Behind the connector panel of a robot's base, the loose cables from the sockets are gathered into one bundle of 45 mm. This part carries the bundle there and gives cable ties something to hold. The panel is an upright steel sheet, 460 mm wide and 190 high. The bundle runs straight back from it on its vertical centre line, with its underside 56 mm below the panel's centre, and is tied 171 mm behind the panel's rear face. The part stands on that rear face and comes out with the panel for service. It must take 50 N downward at the tie. We build 1,500 robots a year.

A flat tongue under the bundle is enough. It is laser-cut from 3 mm DC01 sheet, with no bends, and welded to the panel by its edge, so panel and cables come out as one.

The tongue is 190 mm long, which leaves 19 mm beyond the tie. It is 30 mm wide there, narrower than the bundle, so a tie pulls tight round both. Toward the panel it widens to 100 mm, because the weld has the longest lever.

With 50 N at the tie, the narrow part bears 50 x 101 / 44.4 = 114 MPa where it begins to widen, and the root 50 x 171 / 150 = 57 MPa. The free corners have 6 mm radii, so they don't cut into the cables. But they round only the outline: the long edges, over which the tie pulls the bundle, and the edge of the free end, over which the cables leave, would still be square, as the laser leaves them. So all edges but the welded one are broken by 0.5 mm, on both faces, before the tongue is welded on.

The part in CadQuery (millimetres):

```python
"""Tie bar. The origin is the middle of the welded edge, on the panel's rear face; y runs back from the panel and z points down.
The face at z = 0 carries the bundle, 56 below the panel's centre."""

import cadquery as cq

TIE_BAR = 190
BRACKET_T = 3
EDGE = 0.5  # edge break

bar = (
    cq.Workplane("XY")
    .polyline([(-50, 0), (50, 0), (50, 15), (15, 70), (15, TIE_BAR), (-15, TIE_BAR), (-15, 70), (-50, 15)])
    .close()
    .extrude(BRACKET_T)
    .edges("|Z")
    .edges("not <Y")
    .fillet(6)
)
bar = bar.faces("|Z").edges("not <Y").chamfer(EDGE)  # the welded edge stays square

result = bar
```
